Each leg of a posable toy car swivels in the chassis on this shaft and rests at sixteen positions a turn. x runs along the shaft's axis from the car's middle; sizes in mm.
- Chassis bearing: 9.6 bore, in two half saddles: one below the axis, x 10.2 to 12.3, in the stops' ribs, and one above it, x 7.3 to 8.6.
- Pawl: from one side, centred on x 15.25, 5.3 wide, nose radius 1.2. It is pressed in with 46 N in a notch and 63 N on a crest, can lift 1, and bottoms about 7.7 from the axis. The leg should click over near 0.5 N m.
- Stops: chassis ribs on both sides, tops 2.25 below the axis, x 10.2 to 12.3. They must limit the swivel to 90° each way.
- Leg: square socket from x 18 to 35, 8.7 wide with 1.5 corner radii, narrowing 0.7° a side. Two 2 mm screws enter at x 31, from above and below.
- A lead of two 0.8 wires runs along the shaft and is laid in from the side.
- Room: 10.3 radius above the stops from x 9 to 12.5, and 9.4 radius from there to x 18.
- The wheel's load, through the leg, presses the bearing with 30 N.
- 400,000 a year, greased.

Bearing, click, stop and drive sit in a row on one axis, so one nylon moulding can do all four. Nylon slides well on the chassis and stands up to the pawl.

The journal is 9.4 mm across. Next comes a star wheel of 17.4 mm with sixteen notches 1.2 mm deep. Their flanks lie at about 31° to the tangent, which with the given spring puts the click near 0.5 N m. The star is hollowed from its inner face, leaving a web of 1.8 mm.

A lug 4.5 mm wide points up in mid-range. Half its width equals the stops' 2.25 mm drop, so it lands flat at 90° either way. It stands 0.9 mm back from the star, clear of the pawl.

The 8.6 mm square tapers like its socket. An open groove at least 1.2 mm wide takes the lead, and a core hole set off to the other side evens out the walls.

The model, in build123d:

```python
"""Root shaft. Journal, star wheel and square; z is the distance from the middle of the car, the stop lug points to +y and the lead's groove to +x."""

import math
from build123d import *

CLICKS = 16  # in a turn
DRAFT = 0.7  # degrees
PILOT_D = 1.6
SLEEVE_X = 18  # mouth of the leg's socket
ROOT_SCREW_X = 31
SQUARE, SQUARE_END_X = 8.6, 33.5
RATCHET_D = 17.4
RATCHET_W = 5.5
NOTCH_H = 1.2
JOURNAL_D, JOURNAL_L = 9.4, 5.5
LUG_T = 4.5
LUG_L = 3.1
LUG_R = 9.8
LUG_BACK = 0.9
GROOVE_W, GROOVE_FLOOR, SHAFT_CORE_D, SHAFT_CORE_X = 1.2, 1.7, 3, -1  # the lead lies in an open groove of the root shaft
RATCHET_X = SLEEVE_X - RATCHET_W
UP, DOWN = (0, 0, 1), (0, 0, -1)
ON_FLOOR = (Align.CENTER, Align.CENTER, Align.MIN)


def tan(degrees):
    return math.tan(math.radians(degrees))


def polar(r, degrees):
    return r * math.cos(math.radians(degrees)), r * math.sin(math.radians(degrees))


def boss(at, d, height, way=UP, draft=DRAFT, mode=Mode.ADD):
    """A round boss or cored pocket, d across at its foot, that narrows along way."""
    with Locations(Plane(at, z_dir=way)):
        Cone(d / 2, d / 2 - height * tan(draft), height, align=ON_FLOOR, mode=mode)


def pin(at, d, height, way=UP, mode=Mode.ADD):
    with Locations(Plane(at, z_dir=way)):
        Cylinder(d / 2, height, align=ON_FLOOR, mode=mode)


def hole(at, d, depth, way=UP, lead=0.0):
    """A straight hole, with a lead-in at its mouth."""
    pin(at, d, depth, way, Mode.SUBTRACT)
    if lead:
        boss(at, d + 2 * lead, lead, way, 45, Mode.SUBTRACT)


def rib(xs, ys, root, tip, draft=DRAFT, mode=Mode.ADD):
    """A rib or pocket that spans xs and ys at its tip and widens toward its root."""
    sections = []
    for z, more in ((root, 2 * abs(tip - root) * tan(draft)), (tip, 0)):
        with BuildSketch(Plane((sum(xs) / 2, sum(ys) / 2, z))) as section:
            Rectangle(abs(xs[1] - xs[0]) + more, abs(ys[1] - ys[0]) + more)
        sections.append(section.sketch)
    loft(sections, ruled=True, mode=mode)


def outline(plane, points, radius=0.0):
    with BuildSketch(plane) as shape:
        with BuildLine():
            Polyline(*points, close=True)
        make_face()
        if radius:
            fillet(shape.vertices(), radius)
    return shape.sketch


def square_section(plane, width):
    with BuildSketch(plane) as square:
        RectangleRounded(width, width, 1.5)
    return square.sketch


r, lug = RATCHET_D / 2, (-LUG_T / 2, LUG_T / 2)
inner, waist = RATCHET_X - JOURNAL_L, SLEEVE_X - 1
star = outline(Plane.XY.offset(SLEEVE_X), [polar(r if k % 2 else r - NOTCH_H, 180 * k / CLICKS) for k in range(2 * CLICKS)])
with BuildPart() as shaft:
    extrude(star, RATCHET_W, dir=DOWN)
    boss((0, 0, RATCHET_X), RATCHET_D - 2 * NOTCH_H - 2.6, RATCHET_W - 1.8, mode=Mode.SUBTRACT)
    boss((0, 0, waist), JOURNAL_D + 0.15, waist - inner, DOWN)
    with BuildPart():  # the lug's foot stays within the star, where the pawl never comes
        extrude(star, RATCHET_W + LUG_BACK, dir=DOWN)
        rib(lug, (JOURNAL_D / 2 - 1, LUG_R), waist, RATCHET_X - LUG_L, mode=Mode.INTERSECT)
    rib(lug, (JOURNAL_D / 2 - 1, LUG_R), RATCHET_X - LUG_BACK, RATCHET_X - LUG_L)
    extrude(square_section(Plane.XY.offset(SLEEVE_X), SQUARE), SQUARE_END_X - SLEEVE_X, taper=DRAFT)
    chamfer(shaft.faces().sort_by(Axis.Z)[-1].edges(), 0.4)
    boss((SHAFT_CORE_X, 0, inner), SHAFT_CORE_D + 0.4, ROOT_SCREW_X - GROOVE_FLOOR - inner, UP, 0.55, Mode.SUBTRACT)
    for end in (inner, SQUARE_END_X):
        rib((GROOVE_FLOOR, RATCHET_D), (-GROOVE_W / 2, GROOVE_W / 2), end, waist, mode=Mode.SUBTRACT)
    boss((GROOVE_FLOOR + 0.7, 0, SQUARE_END_X), 5.2, 2.2, DOWN, 45, Mode.SUBTRACT)  # lets the lead bend aside where it leaves the shaft
    hole((0, -SQUARE, ROOT_SCREW_X), PILOT_D, 2 * SQUARE, (0, 1, 0))

result = shaft.part
```
